A bellows hangs round a robot's tool shaft. The shaft turns but the bellows must not, so a ball bearing separates them, and this piece fixes the bearing to the shaft.

- Shaft: Ø20 h7, hardened, plain at this place.
- Bearing: 25 x 37 x 7. Its inner ring is 28.8 across outside and must be held on both sides. It goes on last, from the tool end.
- The bellows' lower ring, bore Ø35, stands still round the piece, from 7 above the bearing's lower face upward.
- The collar that holds the bearing's outer ring stands still too. Its floor reaches in under the piece, 4.8 below the bearing's lower face.
- Load: the suction's pull on the bellows, 0.001 N/mm² × 4,240 mm² = 4 N, and the collar's weight in fast strokes.
- Clamped by hand tools; wiped with cleaning agents.
- 400 a year.

The load is small, so what counts is running true and resisting the cleaning agents. The sleeve is turned from 303 stainless, with bore and bearing seat concentric.

It slides on the shaft with a Ø20.02 bore. The seat is Ø25.01, a light press for the bearing's inner ring. Above it a shoulder of Ø28.4 stays inside the inner ring's edge, so it cannot rub on the outer ring. Below, a groove of Ø23.9 takes a standard retaining ring, which goes on after the bearing.

The head is Ø33, 1 mm clear of the still ring around it, and 13 high. Its wall of 6.5 mm gives two M4 set screws enough thread and hides them completely. They stand 120° apart, so they press the shaft firmly against the far side of the bore. The whole sleeve is 26.5 long. It ends 4.5 below the bearing's lower face, 0.3 mm clear of the still collar's floor.

CAD program (OpenSCAD, mm):

```openscad
/* Bearing sleeve, tool end down. z = 0 is its lower end; the bearing's lower face lies at z = 4.5.

SLEEVE_Z and END_BEARING_Z are heights in the robot; only their differences count here.
*/

$fn = 96;
eps = 0.01;

SHAFT_D = 20;
CIRCLIP_SLOT = 1.3;
SLEEVE_D = 25;
SLEEVE_HEAD_D = 33;
SLEEVE_Z = [101.5, 128];
END_BEARING_Z = 106;
SLEEVE_GROOVE = [23.9, [END_BEARING_Z - SLEEVE_Z[0] - CIRCLIP_SLOT, END_BEARING_Z - SLEEVE_Z[0]]];  // DIN 471
SLEEVE_SCREWS = [-30, 90];


// Tapped through, M4, from the head's outside into the bore.
module sleeve_holes() {
    depth = (SLEEVE_HEAD_D - SHAFT_D) / 2 + 0.5;
    for (turn = SLEEVE_SCREWS)
        rotate([0, 0, turn])
            translate([SLEEVE_HEAD_D / 2 - depth, 0, 20.5])
                rotate([0, 90, 0])
                    cylinder(d = 4, h = depth + eps);
}


// Carries the bearing's inner ring between a shoulder and a DIN 471 ring.
module sleeve_section() {
    bore = SHAFT_D / 2 + 0.01;
    seat = SLEEVE_D / 2 + 0.005;
    head = SLEEVE_HEAD_D / 2;
    top = SLEEVE_Z[1] - SLEEVE_Z[0];
    c = 0.3;
    groove = SLEEVE_GROOVE[0];
    below_ring = SLEEVE_GROOVE[1][0];
    ring = SLEEVE_GROOVE[1][1];
    polygon([
        [bore, c], [bore + c, 0], [seat - c, 0], [seat, c],
        [seat, below_ring], [groove / 2, below_ring], [groove / 2, ring], [seat, ring],
        [seat, ring + 7], [14.2, ring + 7], [14.2, ring + 9], [head, ring + 9],
        [head, top], [bore, top]
    ]);
}


module sleeve() {
    difference() {
        rotate_extrude() sleeve_section();
        sleeve_holes();
    }
}

sleeve();
```
